- Holds a servo motor behind a robot's forearm, in line with a shaft that comes out of the forearm's flat rear face. Distances are from that face and from the shaft's axis.
- Motor: 72 mm square, 60 mm spigot, four M5 screws on a 75 mm circle at 45 degrees. Its face stands 74 mm off; it weighs 3.1 kg and gives 3.5 N m at peak.
- Inside turn a 51 mm pulley, up to 11 mm off the face, and a 30 mm coupling, from 20 to 55 mm off.
- A belt loop 50 mm wide leaves the pulley downward.
- Two 5 mm pins stand 8 mm out of the face, 37.5 mm to the left and right of the axis.
- A belt recess 62 mm wide runs up and down the face, across the axis. In the strips beside it are four M5 threads, 12 mm deep, 34 mm above and below the axis and 37.5 mm to its left and right.
- Room: 46 mm from the axis above and below, where other motors' plates begin. The forearm's face is 88 mm wide.
- The motor is fitted last.
- 300 a year.

Alignment decides this part, since motor and shaft meet in a short coupling. The motor's 60 mm register and the two pin holes are therefore machined in one set-up. The holes are 5.02 mm, so the carrier slips over pins that stay in the forearm.

It is a block of 6061, 88 mm square and 74 mm high. The 60 mm bore runs right through, and clears pulley and coupling. On the lower side a channel 56 mm wide and 15 mm deep lets the belt out, with 3 mm free on each side.

Four M5 screws go in from the motor's side, in counterbores that leave 45 mm under the heads; full-length screws would be needlessly long. The motor partly covers these holes, which is acceptable because it goes on afterwards.

Milling from solid needs no mould at this volume. The block is tumbled and painted, with the bore, the pin holes, the threads and both end faces masked: paint would use up the 0.02 mm of play on the pins.

The part in build123d (millimetres):

```python
"""Motor carrier. z = 0 is the forearm's face, and z runs toward the motor; x points up and y to the left."""

import math
from typing import NamedTuple
from build123d import *

WAYS = {"+X": (1, 0, 0), "-X": (-1, 0, 0), "+Y": (0, 1, 0), "-Y": (0, -1, 0), "+Z": (0, 0, 1), "-Z": (0, 0, -1)}
PITCH = {3: 0.5, 4: 0.7, 5: 0.8, 6: 1, 8: 1.25, 10: 1.5, 12: 1.75, 20: 2.5}  # ISO 261
CLEARANCE = {3: 3.4, 4: 4.5, 5: 5.5, 6: 6.6, 8: 9, 10: 11, 12: 13.5, 20: 22}  # ISO 273
HEAD = {3: 5.5, 4: 7, 5: 8.5, 6: 10, 8: 13, 10: 16, 12: 18, 20: 30}  # ISO 4762
CUT = Mode.SUBTRACT


def facing(way, x=0, y=0, z=0, across=None):
    """The plane through a point that looks along an axis."""
    return Plane((x, y, z), WAYS[across or ("+Z" if "X" in way else "+X")], WAYS[way])


def polar(radius, angle):
    return radius * math.cos(math.radians(angle)), radius * math.sin(math.radians(angle))


def circle_of(count, diameter, start=0):
    return [polar(diameter / 2, start + 360 * k / count) for k in range(count)]


def corners(width, height):
    return [(i * width / 2, j * height / 2) for i, j in ((1, 1), (-1, 1), (-1, -1), (1, -1))]


class Bolts(NamedTuple):
    """A pattern of cap screws on a joint face, which looks toward their heads."""
    points: list
    m: int
    grip: float
    length: float
    plane: Plane = Plane.XY
    fine: float = 0

    def on(self, plane):
        return self._replace(plane=plane)

    @property
    def pitch(self):
        return self.fine or PITCH[self.m]

    @property
    def depth(self):
        return math.ceil(self.length - self.grip + 2 * self.pitch)


class Motor(NamedTuple):
    """z = 0 is the flange's face; the shaft points up. Sockets stand on the +y side, at (x, z)."""
    side: float
    length: float
    spigot: float
    shaft: float
    shaft_length: float
    bolts: Bolts
    sockets: list
    socket_way: str
    plug: int


WRIST_MOTOR = Motor(72, 148, 60, 14, 30, Bolts(circle_of(4, 75, 45), 5, 8, 16), [(-14, -128), (14, -128)], "+Z", 17)
BLOCK_CORNER = 4
ARM_REAR = -110
A6_MOTOR = facing("+X", -184, across="-Z")
CARRIER_SIDE, CARRIER_HEIGHT, BELT_CHANNEL = 88, ARM_REAR - A6_MOTOR.origin.X, (56, 15)
CARRIER_BOLTS = Bolts(corners(68, 75), 5, 45, 55)
CARRIER_PINS, CARRIER_PIN = [(0, -37.5), (0, 37.5)], (5, 16)
CARRIER_PIN_HOLE = (CARRIER_PIN[0] + 0.02, CARRIER_PIN[1])  # the pins stay in the housing, and the carrier slips over them


def rounded_plate(plane, width, height, radius=0):
    with BuildSketch(plane) as sketch:
        RectangleRounded(width, height, radius) if radius else Rectangle(width, height)
    return sketch.sketch


def at(plane, x, y):
    return Plane(plane.from_local_coords((x, y, 0)), plane.x_dir, plane.z_dir)


def rod(plane, diameter, low, high, mode=Mode.ADD, points=((0, 0),)):
    with Locations(*[at(plane.offset((low + high) / 2), *p) for p in points]):
        Cylinder(diameter / 2, abs(high - low), mode=mode)


def slab(plane, width, height, low, high, radius=0, mode=Mode.ADD, taper=0):
    extrude(rounded_plate(plane.offset(low), width, height, radius), high - low, taper=taper, mode=mode)


def holes(plane, start, steps, points=((0, 0),)):
    """Stepped holes: (diameter, height at which the step ends), from start upward."""
    line = [(d / 2, 0, z) for (d, high), low in zip(steps, [start, *(z for d, z in steps)]) for z in (low, high)]
    hole = Solid.revolve(Face(Wire.make_polygon([(0, 0, start), *line, (0, 0, steps[-1][1])])), 360, Axis.Z)
    with Locations(*[at(plane, *point) for point in points]):
        add(hole, mode=CUT)


def drill_depth(bolts):
    return bolts.depth + 2 * bolts.pitch


def tapped(bolts, spot_face=0):
    """Blind threads under the joint face, with the tap drill's run-out."""
    holes(bolts.plane, -drill_depth(bolts), [(bolts.m - bolts.pitch, -bolts.depth), (bolts.m, 0), *([(spot_face, 8)] if spot_face else [])], bolts.points)


def counterbore(m):
    return HEAD[m] + (0.5 if m < 5 else 1)


def cleared(bolts, sink=0):
    """Clearance holes over the joint face, counterbored by sink."""
    holes(bolts.plane, 0, [(CLEARANCE[bolts.m], bolts.grip), *([(counterbore(bolts.m), bolts.grip + sink)] if sink else [])], bolts.points)


def dowel_holes(plane, dowel, points=((0, 0),)):
    rod(plane, dowel[0], -dowel[1] / 2 - 1, 0, CUT, points)


with BuildPart() as carrier:
    slab(Plane.XY, CARRIER_SIDE, CARRIER_SIDE, 0, CARRIER_HEIGHT, BLOCK_CORNER)
    slab(facing("+Z", -CARRIER_SIDE / 2), CARRIER_SIDE, BELT_CHANNEL[0], 0, BELT_CHANNEL[1], mode=CUT)
    rod(Plane.XY, WRIST_MOTOR.spigot, 0, CARRIER_HEIGHT, CUT)
    tapped(WRIST_MOTOR.bolts.on(Plane.XY.offset(CARRIER_HEIGHT)))
    cleared(CARRIER_BOLTS, sink=CARRIER_HEIGHT)
    dowel_holes(facing("-Z"), CARRIER_PIN_HOLE, CARRIER_PINS)

result = carrier.part
```
